Rough ground and truck beds meet a spraying drone first at the feet on its tubular skids, and this is the one nearer the leg, needed 800 times a year. The skid is a 19.05 mm aluminium tube whose axis stands 22 mm above the floor; measured along it from the leg's joint, the foot has the room from 22 to 135 mm. A landing on one side can put about 190 N on a single foot, which must stay in place without hardware in mud, sunlight and crop chemicals.

The foot must cushion, grip the ground and hold itself on a smooth tube. EPDM stands sunlight and wet chemicals, and pressing it in a mould gives the shape in one step.

The bore is 18.45 mm, 0.6 mm under the tube, so the stretched rubber grips by itself and slides on with soapy water.

Outside it is an egg 52 mm long. It swells from 13 mm radius at the ends to 22 mm in the middle, which sets the skid's height and leaves about 12 mm of rubber under the tube. The tapered ends ride over stubble instead of catching it.

Twelve lengthwise grooves, 2.4 mm wide and up to 3.5 mm deep, let the surface give and shed mud.

The part in CadQuery (millimetres):

```python
"""Middle foot. z runs along the skid, and z = 0 is the foot's middle, 49 mm from the leg's joint."""

import cadquery as cq

FOOT_R = 22
SKID_D = 19.05
MID_FOOT_HALF = 26

half = MID_FOOT_HALF
end_r = SKID_D / 2 + 3.5

foot = (
    cq.Workplane("XZ")
    .moveTo(end_r, -half)
    .threePointArc((FOOT_R, 0), (end_r, half))
    .lineTo(0, half)
    .lineTo(0, -half)
    .close()
    .revolve(360, (0, 0), (0, 1))
    .faces(">Z")
    .workplane(origin=(0, 0, 0))
    .hole(SKID_D - 0.6)
)

grooves = (
    cq.Workplane("XY")
    .polarArray(FOOT_R, 15, 360, 12)
    .rect(7, 2.4)
    .extrude(half, both=True)
)

result = foot.cut(grooves)
```
